A component taping machine has its switchgear and drives in a cabinet that is serviced from behind. This door closes the rear opening and comes off whole, by hand. Heights are from the top of the lower frame rail.

- Opening in the tube frame: 710 mm wide, 650 mm high. The door stands on the lower rail, flush with the frame's rear face.
- Four 20 N magnetic catches hold it, 270 mm either side of centre, at heights of 11 and 639 mm. A coded magnetic interlock switch, which answers only to its own magnet on the door, sits at the middle of the upper rail.
- Catch and switch noses start 6 mm from their rail and end 1.5 mm inside the frame's rear face. Their feet start 15 mm inside it.
- Two bought flush pulls need 94 x 24 mm openings, 187 mm either side of centre at 598 mm. Their barbs catch 1.5 mm behind the pull's rim.
- Indoor workshop use. The cabinet holds 230 V wiring, and its frame is earthed.
- 60 doors a year.

The catches need something magnetic, so the door is DC01 steel; aluminium would not hold. It is laser cut, folded and powder coated, which needs no tooling at 60 a year.

The sheet is 1.5 mm thick. That is the grip of the pulls' barbs, and it brings the inner face against the catch noses when the outside is flush.

At 706 x 647 mm the door has 2 mm free on each side and 3 mm above. All four edges are folded in to stiffen the flat sheet. The flanges are 14 mm deep overall, which stops them 1 mm short of the catches' feet. They pass between rail and nose: at the top, the 3 mm gap and 1.5 mm of steel use 4.5 of the 6 mm. The corners are relieved so that the folds do not collide.

With the pulls this high, the door tips off about its lower edge. That takes (40 x 639 + 40 x 11)/598 = 43 N, shared by two hands.

A plain door could not close the interlock: it would have no magnet, and the switch's nose would touch the steel where the magnet should sit. Two 4.5 mm holes, 44 mm apart like the switch's own screws and centred on the nose at 639 mm, carry the coded magnet. It may be 10 mm high, which clears the top bend, and 7 mm thick. Steel behind a magnet shortens its range, so the pair is to be one that works at 3 mm on steel. One-way M4 screws from outside, with their nuts sunk in the magnet, keep it from being taken off to cheat the interlock. The frame's designer is asked to move the switch and its tapped holes 7 + 3 = 10 mm further in, for which the rail has 14 mm of flat behind the switch's foot.

Powder coat and magnets make no sure contact with the frame, and a loose 230 V wire could make an unearthed door live. So an M4 x 10 earth stud is welded to the inner face before coating, and masked from the powder. It sits at a height of 60 mm, 33 mm from the right edge seen from behind, and ends 1.5 mm short of the flanges' rims. A 2.5 mm2 earth lead, 300 mm long, joins it to the frame. Its latching push-on end is unplugged there once the door is tipped out. The frame's designer is asked for an M4 weld stud with a 6.3 mm blade, also free of paint, at the same height on the inner face of the post beside it, 30 mm inside the frame's rear face.

CAD program (FreeCAD, mm):

```python
"""Rear door.

The origin is the middle of the outer face, with Y up and Z into the cabinet.
FRAME_Z, TABLE_Z, SILL_Z, PULL_Z, DOOR_Z, MAGNET_Z and EARTH_Z are heights from the workshop floor; the top of the lower rail is at SILL_Z.
"""

import FreeCAD as App
import Part
from FreeCAD import Vector

WIDTH = 800
TUBE = 45
SHEET = 1.5
FRAME_Z, TABLE_Z, TABLE_T = 105, 860, 15
FRAME_TOP = TABLE_Z - TABLE_T
BAY_W = WIDTH - 2 * TUBE
BAY_H = FRAME_TOP - FRAME_Z - 2 * TUBE
SILL_Z = FRAME_Z + TUBE
PULL_X, PULL_Z = 187, 748
SIDES = (-1, 1)


def folded(span, height, run, thick=SHEET):
    """Bent sheet."""
    inside = span - thick
    outline = [
        (-span, height), (-span, 0), (span, 0), (span, height),
        (inside, height), (inside, thick), (-inside, thick), (-inside, height),
    ]
    points = [Vector(x, -run, z) for x, z in outline]
    sheet = Part.Face(Part.makePolygon(points + points[:1])).extrude(Vector(0, 2 * run, 0))
    for x, z, radius in ((span, 0, 2 * thick), (inside, thick, thick)):
        bends = [
            e for e in sheet.Edges
            if abs(abs(e.CenterOfMass.x) - x) < 1e-4 and abs(e.CenterOfMass.z - z) < 1e-4
        ]
        sheet = sheet.makeFillet(radius, bends)
    return sheet


def pan(length, width, height, thick=SHEET):
    """A sheet on z = 0 with four flanges folded up, and relieved corners."""
    ends = folded(length / 2, height, width / 2 - 2 * thick, thick)
    sides = folded(width / 2, height, length / 2 - 2 * thick, thick)
    sides = sides.rotated(Vector(0, 0, 0), Vector(0, 0, 1), 90)
    return ends.fuse(sides).removeSplitter()


PANEL_GAP = 2
DOOR_H, DOOR_FLANGE = BAY_H - 3, 14
DOOR_Z = SILL_Z + DOOR_H / 2
PULL_CUTOUT = (94, 24)
MAGNET_Z, MAGNET_PITCH, MAGNET_HOLE = SILL_Z + 639, 44, 4.5
EARTH_X, EARTH_Z = -320, SILL_Z + 60

door = pan(BAY_W - 2 * PANEL_GAP, DOOR_H, DOOR_FLANGE)
for side in SIDES:
    width, height = PULL_CUTOUT
    corner = Vector(side * PULL_X - width / 2, PULL_Z - DOOR_Z - height / 2, 0)
    cutout = Part.makeBox(width, height, SHEET, corner)
    cutout = cutout.makeFillet(1, [e for e in cutout.Edges if abs(e.Length - SHEET) < 1e-4])
    door = door.cut(cutout)
    centre = Vector(side * MAGNET_PITCH / 2, MAGNET_Z - DOOR_Z, 0)
    door = door.cut(Part.makeCylinder(MAGNET_HOLE / 2, SHEET, centre))

# Flanged M4 x 10 earth stud, welded on before coating and masked from the powder
foot = Vector(EARTH_X, EARTH_Z - DOOR_Z, SHEET)
for radius, height in ((4, 1), (2, 11)):
    door = door.fuse(Part.makeCylinder(radius, height, foot))

result = door.removeSplitter()
Part.show(result)
```
